Design a ratchet cuff's lock base, worn on skin. Datum: bow pivot, +y to the chain, z 0 on the lock floor.

- Cover, at z 3.5: arm 8.8 wide on radius 35.8 about (-1.9,35.8), sweeping 131° from the pivot; case 29.5 wide at y 91.5, flaring 5° per side to y 59.5 left, 75 right. Socket for the pawl's post at (-6.6,71.8), 3.9 across and 1.5 deep.
- M2.5 screws to z -1 at (0,0), (-12.5,73.5), (0,87.5), (16,71.5).
- Bow: 3.25 thick, 5.3 bore, tail radius 68.5, groove 1.9 x 1.2 at radius 64.5; nose bevelled 1.1 on each face, strays 2.2.
- Pawl: 3.9 bore at (-6.6,71.8); nub exits right, y 79.5 to 89.
- Spring: 3.1 diameter, ending at (-12.8,84.0), 150° from +x.
- Key: 5 barrel at (11,76.5), tip hollowed 3.4 wide and 1.5 deep, bit 2.4 thick at its root and reaching 7 along -x, turning 27° clockwise.
- Swivel, axis z 1.75: head 8 x 2 from y 90.3, neck 5.3, collar from y 94.5.

Loads: chain 300 N, pawl 180 N, pivot 190 N shared with the cover. 200,000 yearly.

Many small features must sit true to one pivot, so I cast them in one piece of zinc alloy, with draft both ways from the lock floor. It is then drilled, tapped, polished and plated with no nickel in any layer: copper, white bronze, then a nickel-free black top coat. Black nickel would look much the same, but on a cuff worn on skin it releases nickel, which can cause a lasting allergy. The cover, bow, screws and chain touch the wearer too, so I ask their designers for the same plating.

The floor is 3.5 mm thick, which leaves 1.1 mm under the screw holes and the swivel's head. The pivot boss is 3.5 mm high against a 3.25 mm bow, so the screw can't clamp the bow. The pawl's post is 3.6 mm across: 180 N at mid-height gives 180 × 1.75 / 4.58 = 69 MPa at its root.

A rib 1.5 mm wide and 1.1 mm high runs in the bow's groove and keeps its tail up to the pawl. A ramp 1.5 mm deep at the lip catches the straying nose.

Solid metal round the key forms a 5.4 mm bore, and its keyway ends in stops. A low cone centres the key's tip. A pad thickens the end wall to 2 mm round the swivel's neck.

The part in CadQuery (millimetres):

```python
"""Back plate. Here z 0 is the back face, so the lock floor lies at z 3.5. Carries the lock. Its pivot boss is higher than the bow is thick, so the screw neither clamps the bow nor turns with it.
Worn on skin, so no layer of its plating contains nickel: copper, white bronze, then a nickel-free black top coat."""

import cadquery as cq
from math import cos, radians, sin, tan

PLATE, CHANNEL = 3.5, 3.5
SEAM = PLATE + CHANNEL
STACK = SEAM + PLATE
MID = STACK / 2
PLATE_EDGE = 0.6
DRAFT = 2
FIT_DRAFT = 1
PLAY = 0.3  # in running fits, before plating
ARM_R, ARM_W, ARM_LEAN, ARM_SWEEP = 35.8, 8.8, 3, 131
CASE_TOP, CASE_W, CASE_H, CASE_TAPER, CROWN = 93, 29.5, 32, 5, 1.5
THROAT_R, BLEND_R, TOP_CORNER, LIP_CORNER = 62, 25, 2, 1.5
SHOULDER_Y = CASE_TOP - CROWN
LIP = (-CASE_W / 2 - CASE_H * tan(radians(CASE_TAPER)), SHOULDER_Y - CASE_H)
SCREW_D = 2.5
SCREW_PITCH = 0.45
LEFT_SCREW, TOP_SCREW, RIGHT_SCREW = (-12.5, 73.5), (0, 87.5), (16, 71.5)
SCREWS = [(0, 0), LEFT_SCREW, TOP_SCREW, RIGHT_SCREW]
DRILL_D, DRILL_DEPTH, TAP_DEPTH = SCREW_D - SCREW_PITCH, 5.9, 5.2  # blind
KEYHOLE = (11, 76.5)
KEYWAY_L = 7.5
KEYWAY_W = 2.7
RACE_R = 70  # the walls end on this arc, so that the bow swings through
LEDGE_Y, ROOF_Y = 79.5, 89  # ends of the release slot in the case's edge
WALL, LEDGE_X, WALL_END, WALL_CORNER, ROOT_R = 2, 7.7, 21.5, 0.4, 0.3
BOSS_D = 2 * SCREW_D
POST_D, POST_SINK = 3.6, 1.2  # the pawl's post reaches into the front plate
KEY_POST_D, KEY_POST_H, KEY_POST_TAPER = 2.8, 1.2, 30  # centres the key's hollow tip
LEDGE = [(8.9, 80.7), (10.5, 81.8), (15.8, LEDGE_Y)]  # its crest, and the slope that the pawl rests on
KEY_BORE, KEY_TURN = 5.4, 27  # the ledge bears the key, and stops it where the pawl can still turn it back
KEY_LEAD_D, KEY_LEAD_H = 7, 1.2  # a funnel from the keyhole into the bore
RAMP_L, RAMP_H, RAMP_FROM, RAMP_TO = 3, 1.5, 1.2, 8  # a lead-in for the bow inside each plate, up from the lip
GUIDE_R, GUIDE_W, GUIDE_H, GUIDE_FROM, GUIDE_TO = 64.5, 1.5, 1.1, -10, 14  # a rib that holds the bow up to the pawl
PAWL_AT = (-6.6, 71.8)
SPRING_LEVER, SPRING_ANGLE, POCKET_W, POCKET_L = 7.5, 150, 3.6, 3
SPRING_FITTED = 11.5
SPRING_SEAT = cq.Location((*PAWL_AT, 0), (0, 0, 1), SPRING_ANGLE) * cq.Location((0, -SPRING_LEVER, 0))  # +x runs along the spring
PAD_Y, PAD_W, PAD_H, PAD_SLOPE, PAD_EDGE = 94.5, 17.5, 8.6, 45, 1  # thickens the end wall round the swivel
NECK_D, STUD_D, STUD_Y, STUD_T, STUD_CORNER = 5.3, 8, 90.3, 2, 0.4  # neck and head in the case
COLLAR_T = 1.2  # bears on the pad when the chain pulls sideways


def polar(radius, angle):
    """The point at this angle from +y, clockwise: the way a bow closes."""
    return cq.Vector(radius * sin(radians(angle)), radius * cos(radians(angle)))


def rounded(outline, radius, *corners):
    """The outline, with a fillet at the vertex nearest to each of these points."""
    face = cq.Face.makeFromWires(outline)
    vertices = [min(face.Vertices(), key=lambda v: (v.Center() - cq.Vector(corner)).Length) for corner in corners]
    return face.fillet2D(radius, vertices).outerWire()


def drafted(outline, z, height, angle):
    """The outline, extruded up or down from level z, with draft on every side."""
    end = outline.offset2D(-abs(height) * tan(radians(angle)))[0]
    sections = [outline.translate(cq.Vector(0, 0, z)), end.translate(cq.Vector(0, 0, z + height))]
    return cq.Workplane(obj=cq.Solid.makeLoft(sections, True))


def plate_outline():
    centre, left, right = polar(ARM_R, -ARM_LEAN), (-CASE_W / 2, SHOULDER_Y), (CASE_W / 2, SHOULDER_Y)
    start, end = 180 - ARM_LEAN, 180 - ARM_LEAN - ARM_SWEEP
    outer = [centre + polar(ARM_R + ARM_W / 2, angle) for angle in (start, (start + end) / 2, end)]
    inner = [centre + polar(ARM_R - ARM_W / 2, angle) for angle in (start, (start + end) / 2, end)]
    # the arm runs on straight until it meets the side of the case
    along, side = polar(1, end - 90), polar(1, -CASE_TAPER)
    waist = outer[2] + along * ((cq.Vector(right) - outer[2]).cross(side).z / along.cross(side).z)
    outline = (
        cq.Workplane("XY")
        .moveTo(outer[0].x, outer[0].y)
        .threePointArc(outer[1], outer[2])
        .lineTo(waist.x, waist.y)
        .lineTo(*right)
        .threePointArc((0, CASE_TOP), left)
        .lineTo(*LIP)
        .radiusArc(inner[2], THROAT_R)
        .threePointArc(inner[1], inner[0])
        .threePointArc(polar(ARM_W / 2, -90 - ARM_LEAN), outer[0])
        .close()
        .val()
    )
    outline = rounded(outline, BLEND_R, waist, inner[2])
    outline = rounded(outline, TOP_CORNER, left, right)
    return rounded(outline, LIP_CORNER, LIP)


def lock_room():
    """What is open between the plates: the bow's race, the lock, the spring's pocket, the key's sweep and the release slot.
    Gives its outline, and that of the wall that stands inside it."""
    mouth, end, side = SPRING_FITTED - POCKET_L, SPRING_FITTED, POCKET_W / 2
    pocket = [(SPRING_SEAT * cq.Location((x, y, 0))).toTuple()[0][:2]
              for x, y in ((mouth, -side), (end, -side), (end, side), (mouth, side))]
    lock = cq.Workplane("XY").polyline([
        (LEDGE_X, 0), (LEDGE_X, KEYHOLE[1]), *LEDGE, (WALL_END, LEDGE_Y), (WALL_END, 0),
        (CASE_W, 0), (CASE_W, ROOF_Y), (pocket[0][0], ROOF_Y), *pocket, LEFT_SCREW, (LIP[0] + WALL, LIP[1]),
    ]).close().extrude(CHANNEL)
    bosses = cq.Workplane("XY").pushPoints([LEFT_SCREW, TOP_SCREW, RIGHT_SCREW]).circle(BOSS_D / 2).extrude(CHANNEL)
    bore = cq.Workplane("XY").pushPoints([KEYHOLE]).circle(KEY_BORE / 2).extrude(CHANNEL)
    room = cq.Workplane("XY").circle(RACE_R).extrude(CHANNEL).union(lock).cut(bosses).union(bore)
    for turn in (0, KEY_TURN / 2, KEY_TURN):
        room = room.union(
            cq.Workplane("XY")
            .center(-KEYWAY_L / 2, 0)
            .rect(KEYWAY_L, KEYWAY_W)
            .extrude(CHANNEL)
            .rotate((0, 0, 0), (0, 0, 1), -turn)
            .translate((*KEYHOLE, 0))
        )
    floor = room.faces("<Z").val()
    outline, island = floor.outerWire(), floor.innerWires()[0]
    for step in (-1, 2, -1):  # rounds every corner
        outline = outline.offset2D(step * WALL_CORNER)[0]
        island = island.offset2D(-step * WALL_CORNER)[0]
    return outline, island


def pad(z, height):
    """The part of the swivel's pad that lies above or below level z."""
    low, high = PAD_W / 2, PAD_W / 2 - (PAD_Y - SHOULDER_Y) / tan(radians(PAD_SLOPE))
    outline = cq.Workplane("XY").polyline(
        [(-low, SHOULDER_Y), (low, SHOULDER_Y), (high, PAD_Y), (-high, PAD_Y)]
    ).close().val()
    return drafted(rounded(outline, TOP_CORNER, (high, PAD_Y), (-high, PAD_Y)), z, height, FIT_DRAFT)


def spool(whole=False, grow=0):
    """Half or whole section through the room that the swivel's head, neck and collar turn in, grown on every side."""
    slope = tan(radians(DRAFT))
    rim, neck = (STUD_D + PLAY) / 2 + grow, (NECK_D + PLAY) / 2 + grow
    head = STUD_Y - PLAY - grow, STUD_Y + STUD_T + PLAY / 2 + grow
    collar = PAD_Y - grow, PAD_Y + COLLAR_T + grow
    outer = [(rim, head[0] + rim * slope), (rim, head[1] - rim * slope),
             (rim, collar[0] + rim * slope), (rim, collar[1] - rim * slope)]
    inner = [(neck, head[1] - neck * slope), (neck, collar[0] + neck * slope)]
    points = [(0, head[0]), *outer[:2], *inner, *outer[2:], (0, collar[1])]
    if whole:
        points += [(-x, y) for x, y in points[-2:0:-1]]
        outer += [(-x, y) for x, y in outer]
        inner += [(-x, y) for x, y in inner]
    profile = cq.Workplane("XY").polyline(points).close().val()
    profile = rounded(profile, STUD_CORNER + grow, *outer)
    return rounded(profile, STUD_CORNER - grow, *inner)


def swivel_seat():
    """Room for the swivel below its axis and straight up to the seam."""
    below = cq.Workplane(obj=spool()).toPending().revolve(180, (0, 0, 0), (0, 1, 0)).translate((0, 0, MID))
    grow = CHANNEL / 2 * tan(radians(FIT_DRAFT))
    sections = [spool(True).translate(cq.Vector(0, 0, MID)), spool(True, grow).translate(cq.Vector(0, 0, SEAM))]
    return below.union(cq.Workplane(obj=cq.Solid.makeLoft(sections, True)))


def ramp():
    """The bow's lead-in."""
    sections = []
    for depth, reach, end in ((0, RAMP_L, RAMP_TO), (RAMP_H, 0, RAMP_TO - PLAY)):
        start = RAMP_FROM + depth
        sections.append(
            cq.Workplane("XY", origin=(0, 0, PLATE - depth))
            .polyline([(-RAMP_L, start), (reach, start), (reach, end), (-RAMP_L, end)])
            .close()
            .val()
        )
    wedge = cq.Workplane(obj=cq.Solid.makeLoft(sections, True))
    return wedge.rotate((0, 0, 0), (0, 0, 1), -CASE_TAPER).translate((*LIP, 0))


def guide():
    """The rib under the bow, with round ends."""
    middle = (GUIDE_FROM + GUIDE_TO) / 2
    far, near = GUIDE_R + GUIDE_W / 2, GUIDE_R - GUIDE_W / 2
    start = polar(far, GUIDE_FROM)
    outline = (
        cq.Workplane("XY")
        .moveTo(start.x, start.y)
        .threePointArc(polar(far, middle), polar(far, GUIDE_TO))
        .threePointArc(polar(GUIDE_R, GUIDE_TO) + polar(GUIDE_W / 2, GUIDE_TO + 90), polar(near, GUIDE_TO))
        .threePointArc(polar(near, middle), polar(near, GUIDE_FROM))
        .threePointArc(polar(GUIDE_R, GUIDE_FROM) + polar(GUIDE_W / 2, GUIDE_FROM - 90), start)
        .close()
        .val()
    )
    return drafted(outline, PLATE, GUIDE_H, DRAFT)


room_outline, island = lock_room()
room = drafted(room_outline, PLATE, CHANNEL, -DRAFT).cut(drafted(island, PLATE, CHANNEL, DRAFT))
room = room.faces("<Z").edges().fillet(ROOT_R)

outline = plate_outline()
plate = drafted(outline, PLATE, CHANNEL, DRAFT).cut(room).union(drafted(outline, PLATE, -PLATE, DRAFT))
plate = plate.faces("<Z").edges().fillet(PLATE_EDGE)

for at, d, height, taper in (((0, 0), BOSS_D, CHANNEL, FIT_DRAFT), (PAWL_AT, POST_D, CHANNEL + POST_SINK, FIT_DRAFT),
                             (KEYHOLE, KEY_POST_D, KEY_POST_H, KEY_POST_TAPER)):
    plate = plate.union(cq.Workplane("XY", origin=(*at, PLATE)).circle(d / 2).extrude(height, taper=taper))
plate = plate.union(guide())

# roots of the posts and the rib
floor = sorted(plate.faces("|Z").vals(), key=lambda face: face.Center().z)[1]
plate = plate.newObject([edge for wire in floor.innerWires() for edge in wire.Edges()]).fillet(ROOT_R)

plate = plate.union(pad(PLATE, CHANNEL))
plate = plate.union(pad(PLATE, (CHANNEL - PAD_H) / 2).faces("<Z").edges("not <Y").fillet(PAD_EDGE))
plate = plate.cut(swivel_seat()).cut(ramp())

key_lead = cq.Solid.makeCone(KEY_BORE / 2, KEY_LEAD_D / 2, KEY_LEAD_H, cq.Vector(*KEYHOLE, SEAM - KEY_LEAD_H))
plate = plate.cut(cq.Workplane(obj=key_lead))

result = (
    plate.copyWorkplane(cq.Workplane("XY", origin=(0, 0, SEAM)))
    .pushPoints(SCREWS)
    .cboreHole(DRILL_D, SCREW_D, TAP_DEPTH, DRILL_DEPTH)
)
```
